A network card is pushed into its slot by hand, and this part keeps its board from bowing and straining the solder under a large chip; it should be at least ten times as stiff lengthways as the bare board, which is 68.9 mm wide and 1.57 mm thick with a modulus of 20 GPa. Measured from the board's front edge (x), the tip of its gold edge (y) and its component face (z), the room is x 2 to 165, y 13 to 20 and up to z 14.47, with 2.67 mm free behind the board and 1.5 mm kept clear over it for tracks and small parts. Plated 2.0 mm holes wait at x 8 and 98.5 on y 17.6, and at x 51.5 and 137.5 on y 17.2; the yearly need is 200,000.

Height buys stiffness fastest, so I stand a strip on edge and fold its top over. In 0.8 mm DC01 steel, a web from z 2 to 9 with a 3.2 mm wide top has about 34 mm⁴. That makes 7.0 N·m² against the board's 0.44, or more than fifteen times. The fold also steadies the web's free edge.

The web runs 2 mm above the board and comes down only at four feet, each 4 mm wide. A pin 1.6 x 0.8 mm below each foot enters its hole and is soldered, so the steel is tin plated. The pins reach 1.23 mm past the board.

A pin this size can shift 0.2 mm sideways in a 2.0 mm hole. The holes are offset by just that much to alternate sides, so the rail stands upright by itself until the solder sets. A progressive die cuts the pins in the flat and makes the single bend.

The part in CadQuery (millimetres):

```python
"""Stiffener rail."""

import cadquery as cq

RAIL_X0 = 3.5
RAIL_X1 = 148.5
RAIL_TOP = 9
RAIL_CLEAR = 2
RAIL_T = RAIL_R = 0.8
RAIL_W, RAIL_TAPER = 3.2, 2
RAIL_FEET = [8, 51.5, 98.5, 137.5]
FOOT_W = 4
FOOT_PIN_W = 1.6
FOOT_PIN_L = 2.8


def plate(plane, corners, thickness):
    """A plate with the corners (u, v) or (u, v, radius)."""
    body = cq.Workplane(plane).polyline([c[:2] for c in corners]).close().extrude(thickness)
    for u, v, *radius in corners:
        if radius:
            middle = plane.toWorldCoords((u, v, thickness / 2)).toTuple()
            body = body.edges(cq.selectors.NearestToPointSelector(middle)).fillet(radius[0])
    return body


def elbow(inside, thickness, length):
    """A square bend along the rail: a quarter ring about its centre."""
    outside = inside + thickness
    section = cq.Workplane("YZ", origin=(RAIL_X0, -outside, RAIL_TOP - outside))
    quadrant = section.rect(outside, outside, centered=False).extrude(length)
    return section.circle(outside).circle(inside).extrude(length).intersect(quadrant)


def rail_web():
    """Corners (x, z) of the rail's web and feet."""
    f, p, top = FOOT_W / 2, FOOT_PIN_W / 2, RAIL_TOP - RAIL_T - RAIL_R
    corners = [(RAIL_X0, top), (RAIL_X0, RAIL_CLEAR, 1)]
    for x in RAIL_FEET:
        half = [(f, RAIL_CLEAR, 0.5), (f, 0, 0.3), (p, 0), (p, -FOOT_PIN_L, 0.5)]
        corners += [(x - u, *c) for u, *c in half] + [(x + u, *c) for u, *c in half[::-1]]
    return corners + [(RAIL_X1, RAIL_CLEAR, 1), (RAIL_X1, top)]


def rail_top():
    """Corners (x, y) of the folded top; y from the web's back."""
    root = -RAIL_T - RAIL_R
    return [(RAIL_X0, root), (RAIL_X0 + RAIL_TAPER, -RAIL_W, 2), (RAIL_X1 - RAIL_TAPER, -RAIL_W, 2), (RAIL_X1, root)]


rail = (
    plate(cq.Plane.named("XZ"), rail_web(), RAIL_T)
    .union(elbow(RAIL_R, RAIL_T, RAIL_X1 - RAIL_X0))
    .union(plate(cq.Plane.named("XY", (0, 0, RAIL_TOP - RAIL_T)), rail_top(), RAIL_T))
)

result = rail
```
